This is the bottom plate of a pen plotter's carriage, passing 2 mm under a beam 40 mm wide. From the carriage's centre, with x along the beam and y away from the paper, it locates M5 axles at (±25, 29.95), turning bushes with 7.44 mm pilots at (-24.5, -29.95) and (25.5, -29.95), a NEMA 17 motor hanging at (0, 52.5) with its shaft up (22 mm pilot, M3 on a 31 mm square), and the M2 screws of two limit switches, 6.5 mm apart about (-11, -31.1) along x and about (30.9, 8) at 100° to x; screws with 9 mm heads at (0, 24) and (0, -28) in the plate above must be reached through it. It meets the end stops, 50 mm wide, at x = ±38 and the pen head at y = -37, takes up to 110 N sideways at each axle, and is needed 2,000 times a year for indoor use.

Every interface lies in one plane, so this is a flat plate: 3 mm DC01 steel, laser cut and nickel plated. At 110 N an M5 axle presses on its hole with 110 / (5 x 3) = 7 N/mm², so the holes are safe.

The outline follows its neighbours. A body 64 mm wide covers the axles, and a tongue 42 mm wide carries the motor out to y = 73.5. Tabs 38 mm wide reach x = ±38 and meet the end stops squarely. The straight inner edge at y = -37 is itself the pen head's stop, so no separate buffer is needed.

The bushes have to turn without rattling, so their seats are reamed to 7.5 mm after cutting. The switches' holes are tapped M2 in the plate, which saves nuts under the beam. Two 10 mm holes let the 9 mm screw heads and their key through, and the motor's pilot centres in a 22.3 mm hole.

The part in OpenSCAD (millimetres):

```openscad
// Lower plate.

$fn = 96;
eps = 0.01;

CLEAR_3 = 3.4;
CLEAR_5 = 5.5;
MOTOR_HOLES = 31;
PILOT_D = 22;
MOTOR_SQUARE = [for (i = [-1, 1], j = [-1, 1]) [i * MOTOR_HOLES / 2, j * MOTOR_HOLES / 2]];
PLATE_T = 3;
PLATE_R = 4;
TAB_R = 1.5;
PLATE_HALF = 32;
PLATE_OUT = 40;
TONGUE_HALF = 21;
TONGUE_END = 73.5;
LOWER_IN = -37;
TAB_X = 38;  // the tabs stop on the end plates, which leaves 314 mm of travel
TAB_HALF = 19;
MOTOR_Y = 52.5;
PRELOAD = 0.05;  // sets the axles closer to the beam, so that their wheels press on it
AXLE_X = 25;
AXLE_Y = 30 - PRELOAD;
ECC_THROW = 0.5;
ECC_HOLE = 7.5;
ACCESS_D = 10;
ARM_SCREWS = [24, -28];
SWITCH_PITCH = 6.5;
X_SWITCH = [-11, -31.1];
X_SWITCH_TURN = 0;
Y_SWITCH = [30.9, 8];  // its case stays 1 mm behind the tab
Y_SWITCH_TURN = 100;

// Round holes through the plate.
module drill(d, places) {
    for (p = places)
        translate([p[0], p[1], -eps])
            cylinder(d = d, h = PLATE_T + 2 * eps);
}

// A closed outline from its right half; each corner is [x, y, radius].
function mirrored(half) = concat(
    half,
    [for (i = [len(half) - 1 : -1 : 0]) [-half[i][0], half[i][1], half[i][2]]]
);

function xy(p) = [p[0], p[1]];
function unit(v) = v / norm(v);

// The arc that rounds a square corner p between its neighbours a and b.
function corner_arc(a, p, b, r) =
    let (u = unit(a - p), v = unit(b - p), centre = p + r * (u + v))
    [for (t = [0 : 360 / $fn : 90]) centre - r * (v * cos(t) + u * sin(t))];

function rounded(pts) =
    let (n = len(pts))
    [for (i = [0 : n - 1])
        each corner_arc(xy(pts[(i + n - 1) % n]), xy(pts[i]), xy(pts[(i + 1) % n]), pts[i][2])];

// The plate's outline: a body over the four axles and a tongue for the motor.
module carriage_outline() {
    polygon(rounded(mirrored([
        [PLATE_HALF, LOWER_IN, PLATE_R],
        [PLATE_HALF, -TAB_HALF, TAB_R],
        [TAB_X, -TAB_HALF, TAB_R],
        [TAB_X, TAB_HALF, TAB_R],
        [PLATE_HALF, TAB_HALF, TAB_R],
        [PLATE_HALF, PLATE_OUT, PLATE_R],
        [TONGUE_HALF, PLATE_OUT, PLATE_R],
        [TONGUE_HALF, TONGUE_END, PLATE_R]
    ])));
}

function switch_holes(at, turn) =
    [for (side = [-1, 1]) at + side * SWITCH_PITCH / 2 * [cos(turn), sin(turn)]];

SWITCH_SCREWS = concat(switch_holes(X_SWITCH, X_SWITCH_TURN), switch_holes(Y_SWITCH, Y_SWITCH_TURN));
MOTOR_SCREWS = [for (p = MOTOR_SQUARE) p + [0, MOTOR_Y]];

difference() {
    linear_extrude(height = PLATE_T) carriage_outline();
    drill(CLEAR_5, [for (i = [-1, 1]) [i * AXLE_X, AXLE_Y]]);
    drill(ECC_HOLE, [for (i = [-1, 1]) [i * AXLE_X + ECC_THROW, -AXLE_Y]]);
    drill(ACCESS_D, [for (y = ARM_SCREWS) [0, y]]);
    drill(PILOT_D + 0.3, [[0, MOTOR_Y]]);  // NEMA 17 face
    drill(CLEAR_3, MOTOR_SCREWS);
    drill(2, SWITCH_SCREWS);
}
```
